A dryer hangs in a window in a cabinet's rear panel, with its sponge gasket on the outside. This part presses the panel against that gasket from inside the cabinet.

Sizes in mm from the window's centre, x across, y up. The window is 182 x 137 in 3 mm acrylic. The gasket reaches out to 204 x 159. Inside the window, flush with the panel, lies the dryer's front plate, 181 x 136, whose thin rim also needs pressing down. A stiff hood 98 wide and 135 high rises from it at x 31, and a control box 50 x 104 at x -47.5. Four screws hold the plate to the dryer; their heads, 5.6 across, stand on it at (±85, ±45).

Collars from the dryer end flush with the panel's inner face and take 2.9 mm tapping screws, at (±27, ±72.5), (±81, ±72.5) and (±95, 0). A frame rail lies at y 80.5.

Allow 50 kPa of push from the sponge, and lose little of its 1 mm squeeze between screws. The part is visible and wiped with mild detergent. 2,000 a year.

The screws are up to 74 mm apart, and acrylic alone would be loaded at points. A flat metal ring spreads the force. It is laser cut from 2 mm aluminium 5052, with no tool to pay for.

Outside it matches the gasket, 204 x 159 mm, and clears the rail by 1 mm. The main opening is 177 x 124 mm. It clears the control box, passes the plate's four screw heads by 0.7 mm, and overlaps the front plate by 2 mm at the sides and 6 mm above and below. At the hood the opening widens to 136 mm in height, over a width of 99 mm, which leaves 0.5 mm round the hood.

The sides are 13.5 mm wide. The sponge loads them with 0.68 N/mm, which gives 69 MPa at the middle screw's hole (0.68 x 72.5² / 8 / 6.5 mm³) and a bow of about 0.16 mm, so most of the 1 mm squeeze remains.

Ten 3.8 mm holes pass the screws, which pull the frame onto the collars.

The model, in CadQuery:

```python
"""Clamp frame. From inside the cabinet it presses the window's edge on the gasket all round, and the front's rim beside its stiff hood"""

import cadquery as cq

CLEAR = 3.8
SKIN = 2.5
DRYER_H = 135
FLANGE = (204, 159)
FLANGE_R = 8
WINDOW = (182, 137)
CLAMP_T = 2
CHAMBER_X = 31
CHAMBER_W = 93
MOUNT_SCREWS = [(x, y) for x in (-81, -27, 27, 81) for y in (-72.5, 72.5)] + [(-95, 0), (95, 0)]

window = (
    cq.Workplane("XY")
    .rect(WINDOW[0] - 5, WINDOW[1] - 13)
    .extrude(CLAMP_T)
    .edges("|Z")
    .fillet(2)
)
chamber = (
    cq.Workplane("XY")
    .center(CHAMBER_X, 0)
    .rect(CHAMBER_W + 2 * SKIN + 1, DRYER_H + 1)
    .extrude(CLAMP_T)
    .edges("|Z")
    .fillet(2)
)

result = (
    cq.Workplane("XY")
    .rect(*FLANGE)
    .extrude(CLAMP_T)
    .edges("|Z")
    .fillet(FLANGE_R)
    .cut(window)
    .cut(chamber)
    .faces(">Z")
    .workplane(origin=(0, 0, 0))
    .pushPoints(MOUNT_SCREWS)
    .hole(CLEAR)
)
```
